A cat toy's plush lure rides on this arm, which turns with a hub and swings from fully up to 56° down, or 62° under a pounce, on a 2 mm pin between cheeks 9.9 mm apart; 60,000 a year. From the hinge, with the lure up, the ball's centre is 41 mm out and 7 mm up; its holder slopes up at 35°, starts 30 mm before that centre, is up to 8.6 mm thick, has a 5.05 mm bore 12 mm deep, and must pull off an O-ring 2.5×1.5 at about 15 N. A dry ABS wall 12.7 mm out presses the arm down from above, the lid's beams hang to 4.3 mm below the hinge where they cross the raised arm, a spring coil with a 4.8 mm bore lifts the arm by a leg on one side, and a lug on the other stops it 3° above the top.

The ABS wall rubs without grease, so the arm is acetal, moulded flat with its parting line down the middle.

From the hinge the neck ducks to 12 mm below it, and the arm's back stays 5 mm down, under the beams. A round finger, 2.8 mm thick, lies along the lure and runs on the wall. The back leads into it without a step, so a lid being closed slides onto it.

Pulling a lure off takes 15 N along the holder, whose axis passes 17.8 mm from the hinge: 267 N mm against the stop. For that, a neck 4.4 mm deep and 2.6 mm thick would do: 267 / 8.4 = 32 MPa, about half of what acetal takes. But a cat that pulls straight up has a lever of 41 mm, and the O-ring lets go only when 15 N runs along the holder, at 15 / sin 35° = 26 N. That is 1070 N mm against the stop, or 128 MPa in such a neck, about twice what acetal takes: it would break before the lure comes off, unless the lid is shut and its wall holds the arm. So a brace runs along the neck's underside, away from the beams, from the stop's stud to the neck's low end. It makes the neck 7 mm deep at its narrowest, which gives 1070 / 21.2 = 50 MPa.

The stop lies 4.9 mm below the hinge and takes 1070 / 4.9, about 220 N, halfway between arm and cheek and 1.8 mm from either: 400 N mm. A 3.2 mm stud would see 400 / 3.2 = 125 MPa; this one is 4.4 mm thick and sees 400 / 8.4 = 48 MPa. It is thicker only on the side away from the hub's lug, so the lug keeps its place. The hub's designer is asked to make the lug for those 220 N too: in ABS about 3 mm thick and 8 mm high, which gives 400 / 12 = 33 MPa, with a cheek to match. The straight pull is still to be tested: its sideways part can jam the holder on the peg beyond those 26 N, and the lure must come off before 30 N. Of these, 30 × cos 35° = 24.6 N push across the holder, 30 mm from the root of its 4.9 mm peg: 740 / 11.6 = 64 MPa, which is what acetal takes. The deeper neck reaches that only at 33 N.

The hinge boss is 4.2 mm across, to fit inside the coil, and 9.4 mm long, so the arm can't tilt far between the cheeks. One stud takes the spring's leg, another meets the lug. The holder slides over a 4.9 mm peg with a groove for the O-ring, and a ridged 9 mm pad behind it gives fingers a hold while a lure is pushed on.

CAD program (build123d, mm):

```python
"""Lure arm. The hinge is the y axis; the lure points to +x and up. As the lid shuts, its ramps slide along the back and onto the finger, with no step between."""

import math
from build123d import *

PIN_FREE = 2.15
ARM_T, ARM_W, ARM_BOSS, ARM_SPAN = 2.6, 4.4, 4.2, 9.4
KNEE, SADDLE = (9, -12), 5  # the arm ducks under the lid's beams: the end of its neck, and its back below the hinge
GRIP_D, GRIP_RIDGE, GRIP_PITCH = 9, 1, 2.2  # held here while a lure is pushed on
LURE_OUT, LURE_UP, LURE_RAKE, LURE_L = 41, 7, 35, 30  # pompom from the hinge; slope and length of the lure
FINGER_D, FINGER_OFF, FINGER_L = 2.8, 6.2, 10.4  # it lies along the lure's plug and runs on the ramps
TAIL = (-2.6, -4.8)  # its stud meets the hub's lug
TAIL_D = 4.4  # for 220 N, when a cat pulls the lure straight up
PEG_D = 4.9
PEG_L = 10.4
RING_Z = 8
RING_BORE = 2.5
RING_GROOVE = 2
COIL_Y = 1.7
HOOK_L, HOOK_D = 8, 2  # the peg that the spring lifts
UP = (Align.CENTER, Align.CENTER, Align.MIN)
CUT = Mode.SUBTRACT


def tan(degrees):
    return math.tan(math.radians(degrees))


def polar(length, degrees):
    return Vector(length, 0).rotate(Axis.Z, degrees)


def pillar(d, z0, z1, draft=0, mode=Mode.ADD):
    """A boss or hole that is d across at z0 and narrows towards z1."""
    height = abs(z1 - z0)
    with Locations(Location((0, 0, z0), (0 if z1 > z0 else 180, 0, 0))):
        if draft:
            Cone(d / 2, d / 2 - height * tan(draft), height, align=UP, mode=mode)
        else:
            Cylinder(d / 2, height, align=UP, mode=mode)


def lead_in(d, z, way, size=0.3):
    """Chamfers the mouth of a hole that runs from z upward (1) or downward (-1)."""
    pillar(d + 2 * size, z, z + way * (size + 0.1), 45, CUT)


def round_ended(d, length):
    """A rod about the z axis; length lies between the centres of its ends."""
    with BuildPart() as rod:
        with BuildSketch(Plane.XZ):
            SlotCenterToCenter(length, d, rotation=90)
            split(bisect_by=Plane.YZ)
        revolve(axis=Axis.Z)
    return rod.part


LURE_WAY, LURE_ACROSS = polar(1, LURE_RAKE), polar(1, LURE_RAKE + 90)
LURE_SEAT = Vector(LURE_OUT, LURE_UP) - LURE_WAY * LURE_L  # the plug's end, from the hinge
FINGER_ROOT = LURE_SEAT + LURE_ACROSS * FINGER_OFF
GRIP = LURE_SEAT - LURE_WAY * GRIP_D / 2 + LURE_ACROSS
HOOK = Vector(KNEE).normalized() * HOOK_L
ON_PEG = Location((LURE_SEAT.X, 0, LURE_SEAT.Y), (0, 90 - LURE_RAKE, 0))

heel = (-SADDLE - FINGER_ROOT.Y) / LURE_WAY.Y
with BuildPart() as arm:
    with BuildSketch(Plane.XZ):
        SlotCenterPoint(Vector(KNEE) / 2, KNEE, ARM_W)
        SlotCenterPoint(Vector(TAIL) / 2, TAIL, TAIL_D + 0.4)
        SlotCenterPoint((Vector(TAIL) + Vector(KNEE)) / 2, KNEE, TAIL_D + 0.4)  # a brace makes the neck 7 deep at its narrowest
        Polygon(KNEE, GRIP - LURE_ACROSS * GRIP_D / 2, LURE_SEAT - LURE_ACROSS * (GRIP_D / 2 - 1), FINGER_ROOT + LURE_WAY * min(heel, 0),
                (KNEE[0] / 2, -SADDLE), align=None)
        with Locations(GRIP - LURE_WAY * 0.2):
            Circle(GRIP_D / 2 - 0.1)
    extrude(amount=ARM_T / 2, both=True)
    with Locations(Rot(-90, 0, 0)):
        pillar(ARM_BOSS, -ARM_SPAN / 2, ARM_SPAN / 2)
        pillar(PIN_FREE, -ARM_SPAN / 2, ARM_SPAN / 2, mode=CUT)
        for side in (-1, 1):
            lead_in(PIN_FREE, side * ARM_SPAN / 2, -side, 0.4)
        with Locations((TAIL[0], -TAIL[1])):
            pillar(TAIL_D, 0, 0.3 - ARM_SPAN / 2)
        with Locations((HOOK.X, -HOOK.Y)):
            pillar(HOOK_D, 0, COIL_Y + 1)
    with Locations(ON_PEG):
        with Locations((-FINGER_OFF, 0, FINGER_L / 2 - 2)):
            add(round_ended(FINGER_D, FINGER_L + 4))
        with Locations(*[(-1, side * ARM_T / 2, n * GRIP_PITCH - GRIP_D / 2) for side in (-1, 1) for n in (-1, 0, 1)]):
            add(round_ended(GRIP_RIDGE, GRIP_D / 2).rotate(Axis.Y, 90))
        pillar(PEG_D + 2, 0, -1.5, 45)
        pillar(PEG_D, 0, RING_Z - RING_GROOVE / 2, 0.6)
        pillar(RING_BORE + 0.06, 0, PEG_L)
        pillar(PEG_D - 0.5, RING_Z + RING_GROOVE / 2, PEG_L, 20)  # clear of the plug, so the neck is never bent

result = arm.part
```
